- Closes the battery opening in the forearm of a powered arm prosthesis. The wearer opens it without tools.
- Datum: the forearm's axis at mid-opening; x toward the elbow, z outward.
- The forearm's skin follows a scan. It lies at z 28 at the front end, 33 in the middle and 37 at the rear.
- An oval frame, 94.6 × 39.2 inside, stands 2 above the skin. At its rear end a notch, 8 wide and 2.2 long, bares the hatch's edge for a fingernail. The hatch may rise 2 above the frame.
- The battery well is 59 × 22. Its sill crosses z 27.2 at x 0 and rises 5.5° toward the elbow. On it lies a foam gasket 2 thick, from 0.3 to 2.5 outside the well's edge, which wants 30% squeeze.
- Disc magnets, 8 × 4, are sunk in the forearm at x ±39.5, with outer faces at z 25.5 (front) and 32.9 (rear). The holes above them are 10.8 across.
- Rain and splashes; 200 a year, each to its own scan.

Each hatch follows another scan, so I sinter it in PA12 and need no tool. The oval is 94 × 38.6, which leaves 0.3 all round in the frame. The skin starts 0.15 above the forearm and is 2.85 thick, so it stands 1 proud of the frame and offers an edge to a fingernail.

Underneath, a rim 2.1 wide follows the gasket. It ends 1.4 above the sill, which squeezes the 2 mm foam by 30%. The rim is tilted with the sill, so the squeeze is even although the forearm tapers.

Two round bosses, 10.2 across, reach down to the forearm's magnets and carry matching ones. Their pockets are 8.3 across and 4 deep: 0.15 a side for glue, and the magnets meet face to face. The bosses also centre the hatch, with 0.3 play in the 10.8 holes.

CAD program (CadQuery, mm):

```python
"""Hatch, drawn in the forearm's own frame. The brief's datum is HATCH: 95 along x, and turned 156 degrees about it."""

import math
import cadquery as cq

X = cq.Vector(1, 0, 0)
Y = cq.Vector(0, 1, 0)

BOND = 0.3
RING_X = (20, 24.5, 38)
SOCKET_ROWS = ((RING_X[1], -25.5, 25.5, -25.5, 25.5, 2), (50, -27, 27, -28.5, 26.5, 2), (90, -29.5, 29.5, -33, 28, 2), (130, -32, 32, -36.5, 30, 2), (170, -35, 35, -40, 31, 2),
               (200, -37, 37, -43.5, 31.5, 2), (215, -38, 38, -46, 34, 2), (230, -39, 39, -47, 38.5, 2), (248, -40, 40, -43, 42, 2), (266, -40, 40, -33, 43, 2),
               (308, -39.5, 39.5, -27, 43, 2))
COVER_T = 2
COVER_GAP = 0.15
ELBOW_DOME = 28
HATCH = cq.Location((95, 0, 0), (1, 0, 0), 156)
HATCH_SIZE = (47, 19.3)
SILL, GASKET_W, GASKET_T, GASKET_SQUEEZE = HATCH * cq.Location((0, 0, 27.2), (0, 1, 0), -5.5), 2.5, 2, 0.3
CELL = (57, 10, 33)
FOAM_T = 1
MAGNET_D, MAGNET_T = 8, 4  # two pairs hold the hatch on its gasket with 34 N
HATCH_MAGNETS = [HATCH * cq.Location((-39.5, 0, 25.5)), HATCH * cq.Location((39.5, 0, 32.9))]


def ring(a, b, n, plane):
    """A closed outline with half axes a and b. n: 2 an ellipse, 3 full, 6 nearly square."""
    turns = [k * math.pi / 400 for k in range(401)]
    fine = [cq.Vector(a * abs(math.sin(t)) ** (2 / n) * (0 < k < 400), -b * math.copysign(abs(math.cos(t)) ** (2 / n), math.cos(t)), 0) for k, t in enumerate(turns)]
    run = [0.0]
    for p, q in zip(fine, fine[1:]):
        run.append(run[-1] + (q - p).Length)
    points = [fine[0]]
    for k in range(1, 12):
        s = run[-1] * k / 12
        i = sum(r <= s for r in run) - 1
        points.append(fine[i] + (fine[i + 1] - fine[i]) * ((s - run[i]) / (run[i + 1] - run[i])))
    points.append(fine[-1])
    way = X * (run[-1] / 12)
    halves = [cq.Edge.makeSpline([p * side for p in points], tangents=[way * side, way * -side], parameters=list(range(13)), scale=False) for side in (1, -1)]
    return cq.Wire.assembleEdges(halves).moved(cq.Location(plane))


def dome(row, depth):
    """Rows that close an end over that depth."""
    x, y0, y1, z0, z1, n = row
    y, z = (y0 + y1) / 2, (z0 + z1) / 2
    return [(x + depth * (1 - math.sqrt(1 - f * f)), y + (y0 - y) * f, y + (y1 - y) * f, z + (z0 - z) * f, z + (z1 - z) * f, n) for f in (0.15, 0.3, 0.45, 0.6, 0.75, 0.87, 0.96, 1)]


def even(rows, count):
    """Rows at even steps, on curves that pass through the given ones and never overshoot them."""
    steps = [math.hypot(b[0] - a[0], max(abs(v - u) for u, v in zip(a[1:5], b[1:5]))) for a, b in zip(rows, rows[1:])]
    rates = [[(v - u) / h for u, v in zip(a, b)] for a, b, h in zip(rows, rows[1:], steps)]
    slopes = [rates[0], *([2 * p * q / (p + q) if p * q > 0 else 0 for p, q in zip(a, b)] for a, b in zip(rates, rates[1:])), rates[-1]]
    out = []
    for i in range(count):
        s, k = i * sum(steps) / (count - 1), 0
        while k < len(steps) - 1 and s > steps[k]:
            s, k = s - steps[k], k + 1
        t, h = s / steps[k], steps[k]
        out.append([(1 + 2 * t) * (1 - t) ** 2 * a + t * (1 - t) ** 2 * h * p + t * t * (3 - 2 * t) * b + t * t * (t - 1) * h * q
                    for a, b, p, q in zip(rows[k], rows[k + 1], slopes[k], slopes[k + 1])])
    return out


def skin(rows, wall=0.0, end=0, count=20):
    """A smooth solid along x through rows (x, y0, y1, z0, z1, n), less a wall all round. end: depth of a dome there."""
    def slope(k, i):
        a, b = rows[max(k - 1, 0)], rows[min(k + 1, len(rows) - 1)]
        return (b[i] - a[i]) / (b[0] - a[0])
    laid = [(r[0], *(r[i] + wall * math.hypot(1, slope(k, i)) * (1 if i % 2 else -1) for i in range(1, 5)), r[5]) for k, r in enumerate(rows)]
    if end:
        laid = laid[:-1] + dome((laid[-1][0] - wall, *laid[-1][1:]), wall - end)[::-1]
    rings = [ring((y1 - y0) / 2, (z1 - z0) / 2, n, cq.Plane((x, (y0 + y1) / 2, (z0 + z1) / 2), Y, X)) for x, y0, y1, z0, z1, n in even(laid, count)]
    return cq.Workplane(obj=cq.Solid.makeLoft(rings))


def forearm(wall=0.0):
    return skin(SOCKET_ROWS, wall, end=ELBOW_DOME, count=40)


# The opening for the cells and their foam.
well_length, well_width = CELL[0] + 2 * FOAM_T, 2 * (CELL[1] + FOAM_T)

land = cq.Plane(SILL * cq.Location((0, 0, GASKET_T * (1 - GASKET_SQUEEZE))))
rim = (
    cq.Workplane(land)
    .rect(well_length, well_width)
    .offset2D(GASKET_W - 0.1)
    .extrude(10)
    .cut(cq.Workplane(land).rect(well_length + 2 * 0.3, well_width + 2 * 0.3).extrude(10))
    .intersect(forearm(-COVER_T / 2))
)
oval = cq.Workplane(cq.Plane(HATCH)).ellipse(*HATCH_SIZE).extrude(50)

hatch = (
    forearm(-COVER_T - 1)  # it stands proud of its frame
    .cut(forearm(-COVER_GAP))
    .intersect(oval)
    .union(rim)  # presses the gasket
)
for at in HATCH_MAGNETS:
    plane = cq.Plane(at)
    hatch = hatch.union(cq.Workplane(plane).circle((MAGNET_D + 2.2) / 2).extrude(MAGNET_T + 0.6))
    hatch = hatch.cut(cq.Workplane(plane).circle((MAGNET_D + BOND) / 2).extrude(MAGNET_T))

result = hatch
```
